- What it does: anchors a bundle of leads and a hose where it enters a folding drone arm, so that no pull reaches the plugs further in.
- It sits inside an aluminium socket. The bore there is 48 mm round with two flats 40 mm apart.
- The bundle runs along the bore's axis in a braided sleeve 18 mm across.
- Two M4 screws reach into the bore from opposite sides, to 15 mm from the axis. They stand on the side toward which the bundle pulls.
- Pull: up to 20 N from a shock cord, at every fold.
- The hose and the leads' insulation must not be crushed.
- It is fitted over the bundle's free end before the plugs go on, and must come out again for repair.
- Damp, with traces of pesticide; 2,000 a year.

Rubber can grip a soft braid all round without crushing the hose, and it needs no screw of its own. I cut a ring that follows the bore, flats included, so it can't turn with the bundle.

Grip comes from oversize. The outside is 1 mm larger than the bore, 49 mm with flats at 41 mm, and the hole is 17 mm for an 18 mm sleeve. Between round bore and sleeve, 16 mm of rubber is squeezed into 15 mm, about 6%; at the flats 12 mm goes into 11 mm, about 8%. It can still be pushed in by hand.

The two screws stop the ring from walking toward the pull, so friction only has to hold the sleeve inside the ring. A length of 12 mm gives it a bearing against them without tilting.

The shape is flat, so a steel-rule die cuts it from 12 mm sheet, with no rubber mould to pay for. EPDM stands damp and most water-based sprays.

The model, in CadQuery:

```python
"""Loom clamp. Squeezed by the socket's bore, it grips the sleeved loom, so that no pull reaches the plugs."""

import cadquery as cq

HINGE_D = 64
SOCKET_BORE = 48
SOCKET_FLATS = 40
LOOM_CLAMP = (1, 17, 12)


def socket_hollow(height, over=0):
    flats = cq.Workplane("XY").rect(HINGE_D, SOCKET_FLATS + over).extrude(height)
    return cq.Workplane("XY").circle((SOCKET_BORE + over) / 2).extrude(height).intersect(flats)


def loom_clamp():
    over, bore, height = LOOM_CLAMP
    loom = cq.Workplane("XY").circle(bore / 2).extrude(height)
    return socket_hollow(height, over).cut(loom)


result = loom_clamp()
```
